At the end of a hose boom, a nearly level steel tube of 35 mm diameter, a snap hook of 3.8 mm wire must hang below the tube and be easy to clip in with gloves on. This piece gives it a place to hang, within the last 30 mm of the tube, and carries up to 200 N straight down. It is welded to the boom, left outdoors, and made 1,200 times a year.

A small ring welded under the tube would hang everything on one short weld. I take the rod right round the boom instead, so the tube itself carries the load and the weld only ties its ends together and keeps it from sliding.

It is a long loop bent from 5 mm S235 rod. The upper bow fits the tube's 17.5 mm radius, and the ends meet on top, where one weld closes them. Two straight legs of 37 mm leave 37 mm free under the tube for gloved fingers and the hook.

If the legs gave the lower bow no help, it would bend with 100 N × 20 mm = 2 N m, or 163 MPa of 235. On the same sum 4 mm rod would pass 300 MPa.

The part in CadQuery (millimetres):

```python
"""Eye. The origin is on the rod's centre line, on top of the boom; Y points down as the eye hangs."""

import math

import cadquery as cq

BOOM_D = 35
EYE_WIRE = 5
EYE_LEG = 37

EYE_R = (BOOM_D + EYE_WIRE) / 2


def on_bend(angle):
    """A point on the centre line of the upper bow, round the boom, at an angle from +X."""
    a = math.radians(angle)
    return EYE_R * math.cos(a), EYE_R + EYE_R * math.sin(a)


# its ends meet on top of the boom, in the weld
path = (
    cq.Workplane("XY")
    .moveTo(0, 0)
    .threePointArc(on_bend(-45), (EYE_R, EYE_R))
    .lineTo(EYE_R, EYE_R + EYE_LEG)
    .threePointArc((0, 2 * EYE_R + EYE_LEG), (-EYE_R, EYE_R + EYE_LEG))
    .lineTo(-EYE_R, EYE_R)
    .threePointArc(on_bend(180 + 88 / 2), on_bend(180 + 88))
)

result = cq.Workplane("YZ").circle(EYE_WIRE / 2).sweep(path)
```
